- Turns a pool cleaner's left wheel, forward or backward, from a gear near the middle of the machine.
- Datum: the gear's face; distances run outward.
- Gear: hexagon socket, 10.34 mm across flats at the mouth, 10.1 mm at its floor, 10.7 mm deep.
- Bearing: 12.35 mm bore from 124 to 132 mm, on a carriage that moves 5.25 mm sideways. The shaft must swing 2.2° with it while turning. The bearing is slid on from the gear end.
- The carriage leaves a 16.4 mm round room from 132.6 to 135.5 mm to hold the shaft endwise, then a 13.8 mm hole.
- Wheel: module 1 teeth from 146 mm outward, a 150-tooth ring and a 120-tooth inner gear; ratios 16.7 and 13.3.
- 0.12 N m running; jammed, 0.95 N m and about 220 N at the teeth.
- Wet, gritty, 210 rpm; 60,000 a year.

This shaft must drive through an angle, so its inner end is a ball-shaped hexagon: 10 mm across flats in the middle and 8.8 mm at its ends, 8.8 mm long. It rocks in the plain socket and needs no separate joint. Its corners measure 11.5 mm, so the bearing slides over them.

Both ratios call for nine teeth. The pinion is 11.4 mm across and passes the carriage's 13.8 mm hole. Its root sees about 84 MPa with the wheel jammed, which rules out acetal; PBT with 30 % glass takes it. A 15 mm collar, 1.9 mm wide, sits in the carriage's round room.

A solid 12 mm bar this long would sink and warp. The middle is therefore a 2.6 mm web with zigzag ribs on both faces, and the ends are cored. The web alone takes the 0.95 N m at about 40 MPa.

Beside the bearing the ribs also carry some 5 N m of bending if the wheel jams. The zigzag alone would break there. Where two of its ribs meet at the edge, 9 mm inward of the bearing, it leaves only the web and its edges: about 20 mm³ of section modulus against bending across the web. The 4.7 N m at that place would make about 240 MPa, and PBT with 30 % glass breaks at about 130 MPa.

Each face of the web therefore also has a straight rib down its middle, 2.6 mm thick at its foot and as long as the zigzag. It ends 0.2 mm below the 12 mm round, so the bearing still slides over it. That gives about 70 mm³ and brings the stress down to about 70 MPa. The sum leaves out the sharp corners where ribs meet, so the shaft still needs a test with the wheel jammed.

The part in CadQuery (millimetres):

```python
"""Left shaft."""

import math
import cadquery as cq

DRAFT = 0.65
WHEEL_MODULE = 1
SHAFT_Z = 9
SHAFT_SHIFT = 0.3
GEAR_X = 32
HALF_SHAFT_D, HEX_AF, JOURNAL_X, BALL_X, PINION_X, PINION_END = 12, 10, 93, GEAR_X + 6, 108, 124.5
COLLAR_D = 15
COLLAR_W = 1.9
LEFT_COLLAR_X = 101.1
BALL_HALF = 4.4
BALL_BORE_END = 24


def lean(depth, angle=DRAFT):
    return abs(depth) * math.tan(math.radians(angle))


def polar(r, angle):
    return r * math.cos(math.radians(angle)), r * math.sin(math.radians(angle))


def teeth_outline(z, module, teeth, shift=0, inset=0, addendum=0.9, dedendum=1.25, thinner=0.1):
    """Involute teeth with round roots, the first on +x, at the height z."""
    pressure, pitch = math.radians(20), module * teeth / 2
    base = pitch * math.cos(pressure)
    tip, root = pitch + module * (addendum + shift) - inset, pitch - module * (dedendum - shift) - inset
    thick = module * (math.pi / 2 + 2 * shift * math.tan(pressure)) - thinner - 2 * inset / math.cos(pressure)
    foot = max(base, root + 0.3 * module)
    middle = (foot + tip) / 2

    def half(r):
        roll = math.acos(min(base / r, 1))
        return math.degrees(thick / 2 / pitch + math.tan(pressure) - pressure - math.tan(roll) + roll)

    step = 360 / teeth
    ring = cq.Workplane("XY", origin=(0, 0, z)).moveTo(*polar(foot, -half(foot)))
    for k in range(teeth):
        a = k * step
        ring = (
            ring.threePointArc(polar(middle, a - half(middle)), polar(tip, a - half(tip)))
            .lineTo(*polar(tip, a + half(tip)))
            .threePointArc(polar(middle, a + half(middle)), polar(foot, a + half(foot)))
            .threePointArc(polar(root, a + step / 2), polar(foot, a + step - half(foot)))
        )
    return ring.close().val()


def gear(module, teeth, start, end, draft=0.6, inset=0, **form):
    """A toothed solid along z, full size at start."""
    return cq.Solid.makeLoft(
        [
            teeth_outline(start, module, teeth, inset=inset, **form),
            teeth_outline(end, module, teeth, inset=inset + lean(end - start, draft), **form),
        ],
        True,
    )


def lattice(start, end):
    """Triangular pockets that leave a zigzag of ribs on both sides of a half-shaft's web."""
    count = round((end - start) / 9)
    x = HALF_SHAFT_D / 2 - 0.7
    nodes = [(x if k % 2 else -x, start + (end - start) * min(max(k, 0), count) / count) for k in range(-1, count + 2)]
    top = HALF_SHAFT_D / 2 + 0.1
    pockets = cq.Workplane("XZ")
    for k in range(count + 1):
        pockets = pockets.union(
            cq.Workplane("XZ", origin=(0, top, 0))
            .polyline(nodes[k:k + 3])
            .close()
            .offset2D(-0.75)
            .extrude(top - 1.3, taper=1)
        )
    return pockets.mirror("XZ", union=True)


def half_shaft(origin, inner):
    """A half-shaft along z, with z = 0 at the distance origin from the body's middle: the section of its inner end, then journal and pinion."""
    r = HALF_SHAFT_D / 2
    journal, pinion, end = (x - origin for x in (JOURNAL_X, PINION_X, PINION_END))
    bore = cq.Workplane("YX", origin=(0, 0, end)).circle(4.2 / 2).extrude(end - journal + 0.5, taper=DRAFT)
    return (
        cq.Workplane("XZ")
        .polyline([*inner, (r, pinion - 0.2), (r - 0.2, pinion), (0, pinion)])
        .close()
        .revolve(360, (0, 0, 0), (0, 1, 0))
        .union(gear(WHEEL_MODULE, SHAFT_Z, pinion, end, shift=SHAFT_SHIFT, addendum=0.8, dedendum=1.4, inset=-0.08))
        .cut(bore)
    )


def collar(start, d):
    """The section of a thrust collar on a half-shaft that goes on with the diameter d."""
    return [(HALF_SHAFT_D / 2, start), (COLLAR_D / 2, start + 0.1), (COLLAR_D / 2, start + COLLAR_W - 0.1), (d / 2, start + COLLAR_W)]


def make_left_shaft():
    """From the middle of its ball-shaped hexagon, 6 mm inside the gear's face; z runs outward, so it is 6 more than the distance from that face"""
    r = HALF_SHAFT_D / 2
    shaft = half_shaft(-BALL_X, [(0, 7.5), (r - 0.5, 7.5), (r, 8), *collar(LEFT_COLLAR_X + BALL_X, HALF_SHAFT_D)])
    neck = cq.Workplane("XY", origin=(0, 0, 4)).circle((HEX_AF - 1.4) / 2).extrude(4)
    sections = [
        cq.Workplane("XY", origin=(0, 0, z)).polygon(6, 2 * (HEX_AF - less) / math.sqrt(3)).val()
        for z, less in ((-BALL_HALF, 1.2), (-1.2, 0), (1.2, 0), (BALL_HALF, 1.2))
    ]
    ball = cq.Solid.makeLoft(sections, True)
    bore = cq.Workplane("XY", origin=(0, 0, -BALL_HALF)).circle(5 / 2).extrude(BALL_BORE_END + BALL_HALF, taper=DRAFT)
    start, end = BALL_BORE_END + 0.8, JOURNAL_X + BALL_X - 1.2
    # A straight rib down the middle of each face takes the bending beside the bearing, which slides on over it
    ribs = (
        cq.Workplane("ZX", origin=(0, 1.2, (start + end) / 2))
        .rect(end - start, 2.6)
        .extrude(r - 0.2 - 1.2, taper=1)
        .mirror("XZ", union=True)
    )
    return shaft.union(neck).union(ball).cut(bore).cut(lattice(start, end)).union(ribs)


result = make_left_shaft()
```
